Design the nose panel of a sealed outdoor robot 320 mm wide, which closes the front between two side walls and carries 0.4 kg of sensors, or 200 N in a fall. Heights are from the belly's outer face, sideways positions from the centreline, left positive: wall screws (M4) at ±155, height 55; window screws (M4) at 0 and ±103, height 96, at ±103, height 32, and at 0, height 46; headlights with 20 mm barrels at -87, heights 79 and 49; a camera at -42, height 76, whose view is 29 mm wide; and a scanner at +36, height 76, with its axis 37 mm behind the nose's face, which needs 100° of view. The walls' lower front corner is cut 6.5 mm at 45° and rounded to a radius of 4.5 mm at both ends of the cut, the cover's lip ends at height 104.3, the floor sheet ends 30.5 mm behind the nose, and a sill takes M4 screws 23.5 mm behind it, at 0 and ±125.

The panel has to close the nose, wrap under the belly and hold the sensors, so I make it as one piece of 2.5 mm 5052, laser cut and bent twice by 45° round the cut corner. The inner bend radius is 4 mm. The flange under the belly reaches the sill's three screws.

It stops 1 mm short of the cover's lip and of the floor sheet, which leaves room for paint and for the scatter of the bends.

The scanner looks through a slot 114 × 28 mm. With its axis 37 mm behind the face, half the slot's length gives atan(57/37) = 57° to each side, 114° in all. The camera has a 29 mm round hole, and 6.5 mm of metal remains between the two. The headlight holes are 20.3 mm, and all screws pass through 4.5 mm holes. The sheet is powder coated after its outer edges are broken, so that the paint holds there.

The model, in CadQuery:

```python
"""Front panel.

x points forward, y to the left, z up. z = 0 is the ground, 91 mm under the belly's outer face; the nose's face is at x = 252.
"""

import math
import cadquery as cq

SIDES = (-1, 1)
CLEAR = {3: 3.4, 4: 4.5, 5: 5.5, 6: 6.6}  # ISO 273 medium clearance holes
BODY_W = 320
NOSE_X, TAIL_X, CREASE_X = 252, -244, 20
BELLY_Z, DECK_Z = 91, 234
SLOPE = 7  # the front cover falls toward the nose
BEVEL, CHIN = 10, 8  # at both upper ends, and under the nose
NOSE_Z = DECK_Z - (NOSE_X - BEVEL - CREASE_X) * math.tan(math.radians(SLOPE))
SKIN, SKIN_R = 2.5, 4  # floor and end panels: thickness, inner bend radius
COVER = 2
SEAM = 1  # least gap between two sheets that butt: 0.16 goes to their coats, and up to 0.5 to the scatter of their bends
CHIN_EDGES = [(NOSE_X - CHIN, BELLY_Z), (NOSE_X, BELLY_Z + CHIN)]
FRONT = cq.Workplane("YZ", origin=(NOSE_X, 0, 0))  # points on it are (y, z)
BELLY = cq.Workplane(cq.Plane(origin=(0, 0, BELLY_Z), xDir=(1, 0, 0), normal=(0, 0, -1)))

WALL = 10
EDGE_Y = (BODY_W - WALL) / 2  # the line of screws along each wall
UNDER_FLANGE = 30  # each end panel wraps so far under the belly
SILLS_X = (NOSE_X - UNDER_FLANGE, TAIL_X + UNDER_FLANGE)
SILL_ROWS = 13
SILL_SCREWS_Y = (-125, 0, 125)
FRONT_UNDER_SCREWS = [(SILLS_X[0] + SILL_ROWS / 2, y) for y in SILL_SCREWS_Y]
FRONT_EDGE_SCREWS = [(s * EDGE_Y, 146) for s in SIDES]
PANEL_DROP = COVER * math.sin(math.radians(45)) + SEAM  # a panel ends one seam under the inner corner of the cover's square-cut lip
FRONT_PANEL_PATH = [(SILLS_X[0] + SEAM / 2, BELLY_Z), *CHIN_EDGES, (NOSE_X, NOSE_Z - BEVEL - PANEL_DROP)]
LIGHTS = [(-87, 170), (-87, 140)]
LIGHT_THREAD = 20
EYE_Z, CAMERA_Y, CAMERA_OPENING = 167, -42, 29
SLOT_Y, SLOT_L, SLOT_H = 36, 114, 28
WINDOW_SCREW_Y = 103
WINDOW_TOP_SCREWS = [(k * WINDOW_SCREW_Y, 187) for k in (-1, 0, 1)]
WINDOW_LOW_SCREWS = [(-WINDOW_SCREW_Y, 123), (0, 137), (WINDOW_SCREW_Y, 123)]
PANEL_PLAY = 0.3  # a barrel in its panel hole

# the inner face of the sheet, whose corners shift along the 45 degree bends
shift = SKIN * math.tan(math.radians(22.5))
start, low, high, end = FRONT_PANEL_PATH
inner_low = (low[0] - shift, low[1] + SKIN)
inner_high = (high[0] - SKIN, high[1] + shift)
back = [(start[0], start[1] + SKIN), inner_low, inner_high, (end[0] - SKIN, end[1])]


def bends(a, b):
    """Selects the two bend edges through these points, in x and z."""
    return cq.selectors.NearestToPointSelector((a[0], 0, a[1])) + cq.selectors.NearestToPointSelector((b[0], 0, b[1]))


panel = (
    cq.Workplane("XZ")
    .polyline(FRONT_PANEL_PATH + back[::-1])
    .close()
    .extrude(BODY_W / 2, both=True)
    .edges(bends(low, high))
    .fillet(SKIN_R + SKIN)
    .edges(bends(inner_low, inner_high))
    .fillet(SKIN_R)
)

# what camera and scanner look through
panel = panel.copyWorkplane(FRONT).pushPoints([(CAMERA_Y, EYE_Z)]).hole(CAMERA_OPENING, SKIN)
panel = panel.copyWorkplane(FRONT).pushPoints([(SLOT_Y, EYE_Z)]).slot2D(SLOT_L, SLOT_H).cutBlind(-SKIN)

panel = panel.copyWorkplane(FRONT).pushPoints(LIGHTS).hole(LIGHT_THREAD + PANEL_PLAY, SKIN)
panel = (
    panel.copyWorkplane(FRONT)
    .pushPoints(FRONT_EDGE_SCREWS + WINDOW_TOP_SCREWS + WINDOW_LOW_SCREWS)
    .hole(CLEAR[4], SKIN)
)
panel = panel.copyWorkplane(BELLY).pushPoints(FRONT_UNDER_SCREWS).hole(CLEAR[4], SKIN)

result = panel
```
